Design the front lid for the upper housing of a bench robot's pipette module. It closes a tub 176 mm long and 42 mm wide, whose rim has a lip 1.5 mm high on the inner half of a 2 mm wall, starting 3 mm from the lower end, which is open. Taking the tub's rim as datum, a motor inside rises 3.5 mm above it. Four M2.5 screws come from behind, 19 and 161.5 mm from the lower end and 13 mm either side of centre; they pass spacers that end 6 mm below the rim and reach 1.9 mm below it. The tub's top end has a notch 22 mm wide and 15.4 mm deep for a ribbon plug, which needs only the lowest 10 mm. The lid carries no working load and is wiped with 70% ethanol.

The motor rises 3.5 mm above the rim, so I make the lid 6 mm deep: a 2 mm wall leaves 0.5 mm over the motor. It is moulded in ABS with 1° of draft, and a rebate 1.65 mm deep takes the tub's lip.

Four posts, 7 mm across at the root, reach down to the spacers. Each has a 3.5 mm bore for a heat-set M2.5 insert, so the screws clamp post, spacer and tub in one line and the front stays free of screw heads. The bores run 0.5 mm into the lid's wall, which thins the plastic behind the post and so reduces sink marks on the face. The roots are rounded at 0.5 mm.

A tongue 21.7 mm wide hangs 5.4 mm below the rim at the top end. It fills the upper part of the notch and leaves the plug its 10 mm.

The model, in build123d:

```python
"""Body lid.

Z = 0 is the rim, and the lid's face lies at Z = 6. X runs from the module's nozzle ends: the lid's lower end is at 157, its top end at 333.
BASE_Z, BOARD_Z and POST_Z are taken from the plane of the nozzles, 10.5 below the rim.
"""

from math import radians, tan
from build123d import *

THICK = 33
HALF = THICK / 2
BODY_X = 157
END_X = 333
BODY_W, BODY_R, LID_H = 42, 3, 6
END_R = 1
WALL, DRAFT, FINE_DRAFT = 2, 1, 0.6
ROOT_R = 0.5  # inside corners
LIP_H, LIP_PLAY, LIP_SHORT = 1.5, 0.15, 3  # the tub's lip: its height, its play in the rebate, and how far from the lower end it starts
LID = (BODY_X, END_X, BODY_W, LID_H, BODY_R)
M25 = 2.5
INSERT_WALL = 0.5
POST_D = 7
BASE_Z = -9
POST_Z = 4.5  # where the lid's posts stand on the spacers
LID_POSTS = [(x, s * 13) for x in (176, 318.5) for s in (1, -1)]  # one screw holds tub, spacer and lid
BOARD_T = 1.6
SPACER_L = 3
BOARD_Z = BASE_Z + SPACER_L + BOARD_T
WINDOW_W = 22
WINDOW_H = 10
UP = (Align.CENTER, Align.CENTER, Align.MIN)


def lean(height, angle):
    return height * tan(radians(angle))


def posts(places, d, root, end, mode=Mode.ADD):
    """Drafted posts or cored holes, d across at the level root."""
    r0, r1 = d / 2, d / 2 - lean(abs(end - root), FINE_DRAFT)
    with Locations(*[(x, y, min(root, end)) for x, y in places]):
        Cone(*((r0, r1) if end > root else (r1, r0)), abs(end - root), align=UP, mode=mode)


def field(sizes, z0, z1, play=0, radius=0, mode=Mode.ADD):
    """A pad, bay or window on the middle line: (from, to, width), so much larger all round."""
    x0, x1, width = sizes
    with BuildSketch(Plane.XY.offset(z0), mode=Mode.PRIVATE) as plan, Locations(((x0 + x1) / 2, 0)):
        Rectangle(x1 - x0 + 2 * play, width + 2 * play)
        if radius:
            fillet(plan.vertices(), radius)
    extrude(plan.sketch, amount=z1 - z0, mode=mode)


def insert_posts(places, ceiling, end):
    """Posts with a seat for a heat-set insert, cored a little into the wall so that its face doesn't sink."""
    posts(places, POST_D, ceiling, end)
    posts(places, M25 + 2 * INSERT_WALL, end, ceiling + WALL / 4, Mode.SUBTRACT)


def edges_at(piece, level):
    return piece.edges().filter_by_position(Axis.Z, level - 0.01, level + 0.01)


def blend_posts(piece, level):
    """Rounds the roots of the posts that stand on that level."""
    fillet(edges_at(piece, level).filter_by(lambda e: e.is_closed and e.length > 15), ROOT_R)


def drafted(width, height, radius, z0, z1, angle, x=0, y=0):
    """A block of that section at the level z0, which narrows toward z1."""
    base = Plane((x, y, z0), x_dir=(1, 0, 0), z_dir=(0, 0, z1 - z0))
    with BuildPart(mode=Mode.PRIVATE) as block:
        with BuildSketch(base):
            if radius:
                RectangleRounded(width, height, radius)
            else:
                Rectangle(width, height)
        extrude(amount=abs(z1 - z0))
        draft(block.faces().filter_by(Plane.XY, reverse=True), base, angle)
    return block.part


def tray(x0, x1, width, depth, radius=0, end_radius=0):
    """A drafted block that stands on the parting plane, rounded along its sides and round its upper end."""
    with BuildPart(mode=Mode.PRIVATE) as block:
        add(drafted(x1 - x0, width, 0, 0, depth, DRAFT, (x0 + x1) / 2))
        if radius:
            fillet(block.edges().filter_by(Axis.X).group_by(Axis.Z)[-1], radius)
        if end_radius:
            fillet(block.faces().sort_by(Axis.X)[-1].edges().filter_by(lambda e: e.center().Z > 0.1), end_radius)
    return block.part


def room(x0, x1, width, depth, radius):
    """The inside of a shell, which is open toward the nozzles."""
    return tray(x0 - 30, x1 - WALL, width - 2 * WALL, depth - WALL, radius - WALL, ROOT_R)


def shell(sizes, lip):
    """A half shell, open downward, with a lip or the rebate for one."""
    x0, x1, width, depth, radius = sizes
    with BuildPart(mode=Mode.PRIVATE) as half:
        add(tray(*sizes, END_R))
        add(room(*sizes), mode=Mode.SUBTRACT)
        play = LIP_PLAY / 2 if lip else -LIP_PLAY / 2
        start, inset = x0 + LIP_SHORT + play, WALL / 2 + play
        with BuildSketch(), Locations((start, 0)):
            Rectangle(x1 - inset - start, width - 2 * inset, align=(Align.MIN, Align.CENTER))
            if lip:
                Rectangle(x1 - WALL - start, width - 2 * WALL, align=(Align.MIN, Align.CENTER), mode=Mode.SUBTRACT)
        extrude(amount=-LIP_H if lip else LIP_H + LIP_PLAY, mode=Mode.ADD if lip else Mode.SUBTRACT)
    return half.part


rim, tongue = HALF - LID_H, WINDOW_W - 2 * LIP_PLAY
with BuildPart() as lid:
    add(shell(LID, lip=False))
    insert_posts(LID_POSTS, LID_H - WALL, POST_Z - rim)
    blend_posts(lid, LID_H - WALL)
    field((END_X - WALL, END_X - WALL / 4, tongue), 0, LIP_H + LIP_PLAY)
    add(drafted(WALL, tongue, 0, 0, BOARD_Z - 0.5 + WINDOW_H - rim, DRAFT, END_X - WALL / 2))

result = lid.part
```
